- Carries one motor of a racing quadcopter out from the body. It is the part that breaks in a crash, so it must be cheap, and one shape must serve all four corners.
- Datum: the motor axis, with distances measured toward the body.
- Motor: base 26 mm across, M3 holes on crossed pitches of 16 and 19 mm. Motors may come with either pitch on either diagonal. The clip at the lower end of the shaft is 6 mm across and sits 0.6 mm above the arm's top face.
- Its three leads, in a sleeve 6 x 2.4 mm, slope down at 38° and cross the arm's middle plane at 16 mm.
- Landing leg: one M3 screw at 26 mm.
- Body: a deck covers the arm from 75 mm inward. M3 screws at 79 mm, 6.5 mm either side, and one at 87 mm, 3.7 mm to the left or right depending on the corner.
- Load: 4 N upward at the motor; landings strike the leg.
- 12,000 a year.

Price and replacement rule here, so the arm is routed from 3 mm phenolic laminate and not from dearer carbon. It is 24 mm wide with a 28 mm motor pad. Four short slots take either motor pitch. There are post holes on both sides of the centreline, so any arm fits any corner.

Four chevron windows lighten it. At the inner one 7.5 mm of width remains, 69.7 mm from the motor. The stress is 4 x 69.7 / 11.25 = 25 MPa against about 100. A landing is harder: some 26 N on the leg would break the arm there. I accept that for a cheap spare.

A fifth slot, near the motor, is squared off to 7.5 mm in its middle. The leads pass down through it with 0.75 mm free on each side of their sleeve. Screw holes are 3.2 mm.

CAD program (CadQuery, mm):

```python
"""Arm."""

import cadquery as cq

ARM_T = 3
M3_HOLE = 3.2
CUT_R = 0.8  # inside corners that the router leaves
ARM_W, ARM_L, ARM_CORNER, PAD_D, PAD_BLEND, PAD_BORE = 24, 91.5, 3, 28, 5, 7
LEG_U = 26
BOLT_U, BOLT_V = 79, 6.5
POST_U, POST_V = 87, 3.7  # the post's screw is the arm's third fixing; a hole each side suits any corner
CHEVRON_U, CHEVRON_PITCH, CHEVRONS, CHEVRON_W, CHEVRON_SPAN, CHEVRON_SWEEP = 35, 10, 4, 4.7, 16.5, 4
LEAD_SLOT_U, LEAD_SLOT_W, LEAD_SLOT_SWEEP = 13, 6, 5
LEAD_WAY_U, LEAD_WAY_W = 11, 7.5  # the slot's middle is opened for the motor's sleeved leads, which cover it
MOUNT_A = 16
MOUNT_B = 19
MOUNT_TURN = 45


def chevron(width, span, sweep):
    """A slot whose point, at the origin, looks to -x."""
    points = [(0, 0), (sweep, -span / 2), (sweep + width, -span / 2), (width, 0), (sweep + width, span / 2), (sweep, span / 2)]
    return cq.Workplane("XY").polyline(points).close().extrude(ARM_T).edges("|Z").fillet(CUT_R)


def lead_slot():
    """The arm's outer chevron, squared off in the middle for the motor's leads."""
    near = LEAD_SLOT_U + LEAD_SLOT_SWEEP * LEAD_WAY_W / CHEVRON_SPAN
    tip = LEAD_SLOT_U + LEAD_SLOT_SWEEP
    side = [(LEAD_WAY_U, LEAD_WAY_W / 2), (near, LEAD_WAY_W / 2), (tip, CHEVRON_SPAN / 2), (tip + LEAD_SLOT_W, CHEVRON_SPAN / 2), (near + LEAD_SLOT_W, LEAD_WAY_W / 2)]
    points = [(u, -v) for u, v in side] + side[::-1]
    return cq.Workplane("XY").polyline(points).close().extrude(ARM_T).edges("|Z").fillet(CUT_R)


arm = (
    cq.Workplane("XY")
    .box(ARM_L, ARM_W, ARM_T, centered=(False, True, False))
    .edges("|Z and >X")
    .fillet(ARM_CORNER)
    .union(cq.Workplane("XY").circle(PAD_D / 2).extrude(ARM_T))
    .edges("|Z")
    .edges("<X")
    .fillet(PAD_BLEND)
)

arm = arm.cut(lead_slot())
for k in range(CHEVRONS):
    arm = arm.cut(chevron(CHEVRON_W, CHEVRON_SPAN, CHEVRON_SWEEP).translate((CHEVRON_U + k * CHEVRON_PITCH, 0, 0)))

arm = (
    arm.polarArray((MOUNT_A + MOUNT_B) / 4, MOUNT_TURN, 360, 4)
    .slot2D((MOUNT_B - MOUNT_A) / 2 + M3_HOLE, M3_HOLE)
    .cutBlind(ARM_T)
    .pushPoints([(0, 0)])
    .circle(PAD_BORE / 2)  # clears the shaft's clip
    .cutBlind(ARM_T)
    .pushPoints([(LEG_U, 0), (BOLT_U, BOLT_V), (BOLT_U, -BOLT_V), (POST_U, POST_V), (POST_U, -POST_V)])
    .circle(M3_HOLE / 2)
    .cutBlind(ARM_T)
)

result = arm
```
